A removable drone wing is held at the back by two hand bolts, and this cross-piece ties them into the wing. Take the aircraft's centreline, the wing's chord plane and the bolt line as datum. At 70 mm either side stands a metal post, 12 mm in diameter, whose 15.9 x 2 mm top flange finishes 17 mm up; a bolt head 16 mm wide and 16 mm high, with a socket for a 5 mm key, turns above it. At 3 g each flange presses down with about 200 N. Two 6 mm ribs at 26 mm either side end 2 mm ahead of the line and carry that load to the spar. The skin's inside is 39 mm up at the centre and 25 at the posts. Webs 2 mm thick run outward on the line from 118 mm. Three electrical plugs, two of 30 x 15 mm at 44 mm either side and one of 28 x 12 in the middle, point down 21 mm ahead, mating 22 mm below the chord plane. Build rate: 100 a year.

The main load runs from each post to the nearest rib. From the post to the rib's face is 41 mm, so 200 N × 41 = 8.2 N m. A 4 mm wall, 59 mm high at the rib from the shelf's underside to the skin, carries it at 8,200 / 2,321 mm³ = 3.5 MPa. The stress is highest where the shelf ends, 14.5 mm from the post, as the wall there is only 32 mm high: 200 N × 14.5 = 2.9 N m, and 2,900 / 683 mm³ = 4.2 MPa, well within PA12.

Each post has an 18 mm boss with a 12.2 mm bore. Its flange lies flush in the floor of a cup that opens through the skin. The cup is 25.6 mm wide inside, which leaves almost 5 mm round the bolt head. That is too narrow for fingers, so they turn the head by its top, which stands about 7 mm above the skin at the post's centre, and a key tightens it.

Outside the wall, tongues 3.4 mm thick lap 32 mm behind the webs for glue.

The plugs sit in a shelf 8.7 mm thick, with seats that stop their flanges, so they mate as the wing is lowered.

Wall, cups, shelf and keyed seats would be many pieces if fabricated. Powder printing makes them as one, with no tool to pay for at 100 a year.

The part in CadQuery (millimetres):

```python
"""Rear beam. Crosses the top of the fuselage, which lifts off with the wing; carries the rear wing bolts' cups and the wing's plugs.

x = 0 is the centreline and z = 0 the chord plane; y runs aft from the aircraft's nose, so the bolt line lies at y = 936.
"""

import math
import cadquery as cq

SKIN = 0.8
GLUE = 0.12
SLIDE = 0.3  # play of a pin or tube that slides in a sintered bore
SEAM = 0.3  # half the gap between sections that come apart
RIB = 2
FUSELAGE_ROWS = [(0, 0, 346, 346, 2.1, 2.1), (15, 20, 368, 322, 2.1, 2.1), (60, 42, 399, 294, 2.15, 2.2), (150, 73, 441, 264, 2.2, 2.3),
                 (300, 109, 476, 240, 2.3, 2.5), (450, 128, 489, 231, 2.4, 2.6), (600, 131, 490, 231, 2.5, 2.6), (800, 121, 478, 239, 2.7, 2.6),
                 (1000, 104, 459, 248, 2.85, 2.6), (1200, 86, 438, 254, 2.9, 2.6), (1400, 70, 418, 258, 2.85, 2.6), (1650, 54, 394, 262, 2.6, 2.45),
                 (1900, 43, 371, 267, 2.3, 2.25), (2160, 36, 345, 273, 2, 2)]
CHINE_Z = 346
FOIL_EDGE = 0.3  # half the trailing edge inside the skins
WING_Z = 491
INCIDENCE = 4
PANEL_X = 672
FOIL_THICK, FOIL_CAMBER = 0.14, 0.04
CENTRE_ROWS = [(20, 552, 1130, 320, 0), (60, 574, 1102, 319, 0), (104, 601, 1074, 317, 0), (160, 634, 1048, 312, 0), (230, 665, 1029, 304, 0),
               (320, 690, 1016, 294, 0), (450, 708, 1005, 283, 0), (PANEL_X, 720, 993, 273, 0)]
CENTRE_WEB_X = 118
WEB_LAP = 32
ROOT_PLUG_X, ROOT_PLUG_Y, ROOT_PLUG_Z = 44, 915, -22
WING_BOLT = (70, 936, 17)
BOLT_HEAD = 16
CUP_D = 28
POST_D, POST_BOSS = 12, 18
POST_FLANGE, POST_FLANGE_THICK = 15.875, 2
POWER_PLUG = (30, 15, 20)  # wide, thick, long
ROOT_PLUG = (28, 12, 14)
# each blind-mate half stops on its flange, which takes the mating force, and a key behind it clocks it
PLUG_RIM, PLUG_FLANGE_THICK, PLUG_KEY, PLUG_KEY_LONG = 1.5, 2, 2, 6


def curve(rows, warp=float):
    """The values of rows at any station, on a natural cubic spline."""
    knots = [warp(row[0]) for row in rows]
    steps = [b - a for a, b in zip(knots, knots[1:])]
    columns, bends = list(zip(*rows))[1:], []
    for values in columns:
        upper, right = [0], [0]
        for i in range(1, len(steps)):
            pivot = 2 * (steps[i - 1] + steps[i]) - steps[i - 1] * upper[-1]
            turn = (values[i + 1] - values[i]) / steps[i] - (values[i] - values[i - 1]) / steps[i - 1]
            upper.append(steps[i] / pivot)
            right.append((6 * turn - steps[i - 1] * right[-1]) / pivot)
        bend = [0] * len(knots)
        for i in range(len(steps) - 1, 0, -1):
            bend[i] = right[i] - upper[i] * bend[i + 1]
        bends.append(bend)

    def at(station):
        place = warp(station)
        i = min(max(sum(knot <= place for knot in knots) - 1, 0), len(steps) - 1)
        b = (place - knots[i]) / steps[i]
        a = 1 - b
        return [a * v[i] + b * v[i + 1] + ((a**3 - a) * m[i] + (b**3 - b) * m[i + 1]) * steps[i] ** 2 / 6 for v, m in zip(columns, bends)]
    return at


def spaced(first, last, count, power=1):
    """Stations from first to last, evenly spaced in their root of that power."""
    return [(first ** (1 / power) + (last ** (1 / power) - first ** (1 / power)) * k / count) ** power for k in range(count + 1)]


def normal(surface, u, t):
    return (surface(u + 0.01, t) - surface(u - 0.01, t)).cross(surface(u, t + 1e-4) - surface(u, t - 1e-4)).normalized()


def lifted(surface, u, t, out, axis):
    """The point that lies out beyond the surface, in the same section."""
    if not out:
        return surface(u, t)
    way = normal(surface, u, t)
    way = way - axis * way.dot(axis)
    return surface(u, t) + way * (out / way.dot(way))


def trace(point, first, last, count):
    """A spline along point(t)."""
    ways = [(point(t + 1e-3) - point(t - 1e-3)) * (500 * (last - first) / count) for t in (first, last)]
    return cq.Edge.makeSpline([point(t) for t in spaced(first, last, count)], tangents=ways, parameters=list(range(count + 1)), scale=False)


def block(x0, x1, y0, y1, z0, z1):
    return cq.Workplane(origin=(x0, y0, z0)).box(x1 - x0, y1 - y0, z1 - z0, centered=False)


X_AXIS = cq.Vector(1, 0, 0)
Y_AXIS = cq.Vector(0, 1, 0)
FUSELAGE = curve(FUSELAGE_ROWS, math.sqrt)
CENTRE = curve(CENTRE_ROWS)


def hull_surface(y, turn):
    half, top, bottom, full_top, full_bottom = FUSELAGE(y)
    across, up = math.cos(turn), math.sin(turn)
    full, high = (full_top, top - CHINE_Z) if up > 0 else (full_bottom, CHINE_Z - bottom)
    reach = (abs(across) ** full + abs(up) ** full) ** (-1 / full)
    return cq.Vector(half * across * reach, y, CHINE_Z + high * up * reach)


def hull(y, turn, depth=0):
    """A point depth under the fuselage's outside; turn runs from the left chine over the top."""
    return lifted(hull_surface, y, turn, -depth, Y_AXIS)


def hull_solid(y0, y1, depth=0):
    rings = [cq.Edge.makeSpline([hull(y, k * math.pi / 20, depth) for k in range(40)], periodic=True, parameters=list(range(41)))
             for y in spaced(y0, y1, 4, 2)]
    return cq.Workplane(obj=cq.Solid.makeLoft([cq.Wire.assembleEdges([ring]) for ring in rings]))


def foil_surface(x, t):
    """The surface inside the wing's skins: t runs from the trailing edge below (-1) round the nose to the trailing edge above (1)."""
    lead, trail, height, rise = CENTRE(x)
    # the rows give the lead, the trail, the height scale and the rise of each section
    s = t * t
    half = 5 * FOIL_THICK * (0.2969 * t + math.copysign(1, t) * s * (-0.126 - 0.3516 * s + 0.2843 * s**2 - 0.1036 * s**3))  # NACA four-digit thickness
    return cq.Vector(x, lead + (trail - lead) * s, rise + height * (half + 4.88 * FOIL_CAMBER * s * (1 - s) * (1 - 0.38 * s)) + FOIL_EDGE * t * s)


def foil_section(x, out):
    """The whole outline, with a round trailing edge outside the skins and a straight one inside."""
    outline = trace(lambda t: lifted(foil_surface, x, t, out, X_AXIS), -1, 1, 32)
    below, above = outline.startPoint(), outline.endPoint()
    if out < 0:
        edge = cq.Edge.makeLine(above, below)
    else:
        edge = cq.Edge.makeThreePointArc(above, (below + above) * 0.5 + Y_AXIS * max(0.65 * out, FOIL_EDGE), below)
    return cq.Wire.assembleEdges([outline, edge])


def foil_solid(out):
    stations = spaced(40, CENTRE_WEB_X + WEB_LAP + 10, 5)
    return cq.Workplane(obj=cq.Solid.makeLoft([foil_section(x, out) for x in stations]))


x, y, seat = WING_BOLT
ROOT_SHELF_Y = ROOT_PLUG_Y - POWER_PLUG[0] / 2 - 4


def within(shape, depth):
    """The part of shape that lies depth under the outside of the fuselage or the wing."""
    fuselage = hull_solid(y - 50, y + 30, depth).translate((0, 0, -WING_Z)).rotate((0, 0, 0), (1, 0, 0), INCIDENCE)
    return shape.intersect(fuselage).union(shape.intersect(foil_solid(SKIN - depth)))


web = within(block(0, CENTRE_WEB_X - 0.1, y - 2, y + 2, 0.5, 60), SKIN + GLUE)
cup = within(cq.Workplane(origin=(x, y, seat - 4)).circle(CUP_D / 2 + 0.1).extrude(64 - seat), 0)
half = web.union(cup)
lap = block(CENTRE_WEB_X - 14, CENTRE_WEB_X + WEB_LAP, y + RIB / 2 + GLUE, y + 4.5, 0.5, 60).intersect(foil_solid(-GLUE))  # bonded behind the centre web

beam = (
    half.union(half.mirror("YZ"))
    .union(lap)
    .union(lap.mirror("YZ"))
    .union(cq.Workplane(origin=(0, y, 0.5)).pushPoints([(x, 0), (-x, 0)]).circle(POST_BOSS / 2).extrude(seat - 0.5))
    .union(block(-x + 14.5, x - 14.5, ROOT_SHELF_Y, y + 2, ROOT_PLUG_Z + SEAM, ROOT_PLUG_Z + 9))
    .union(block(-x + 14.5, x - 14.5, y - 2, y + 2, ROOT_PLUG_Z + 1, 2))
)

# The recess round a thumb bolt's head, and the post's bore; a post's flange lies flush in the cup's floor
post_r, flange_r = POST_D / 2 + 0.1, (POST_FLANGE + SLIDE) / 2
for bolt_x in (x, -x):
    hollow = (
        cq.Workplane("XZ", origin=(bolt_x, y, 0))
        .polyline([
            (0, -1), (post_r, -1), (post_r, seat - POST_FLANGE_THICK), (flange_r, seat - POST_FLANGE_THICK), (flange_r, seat),
            (BOLT_HEAD / 2 + 1, seat), (CUP_D / 2 - 1.2, seat + 4), (CUP_D / 2 - 1.2, seat + 30), (0, seat + 30),
        ])
        .close()
        .revolve(360, (0, 0, 0), (0, 1, 0))
    )
    beam = beam.cut(hollow)

# The bore in which one half of a plug pair is bonded, its keyway, and the counterbore whose floor stops the flange
for plug_x, (wide, thick, long) in ((ROOT_PLUG_X, POWER_PLUG), (-ROOT_PLUG_X, POWER_PLUG), (0, ROOT_PLUG)):
    under = cq.Workplane(origin=(plug_x, ROOT_PLUG_Y, ROOT_PLUG_Z - 4))
    bore = under.slot2D(wide + 0.2, thick + 0.2, 90).extrude(long + 8)
    key = PLUG_KEY / 2 + 0.1
    keyway = block(plug_x - key, plug_x + key, ROOT_PLUG_Y, ROOT_PLUG_Y + wide / 2 + PLUG_RIM - 0.1,
                   ROOT_PLUG_Z - 4, ROOT_PLUG_Z + SEAM + PLUG_KEY_LONG + 0.3)
    grow = PLUG_RIM + 0.2
    flange = (
        cq.Workplane(origin=(plug_x, ROOT_PLUG_Y, ROOT_PLUG_Z - 4))
        .slot2D(wide + 2 * grow, thick + 2 * grow, 90)
        .extrude(4 + SEAM + PLUG_FLANGE_THICK)
    )
    beam = beam.cut(bore).cut(keyway).cut(flange)

result = beam
```
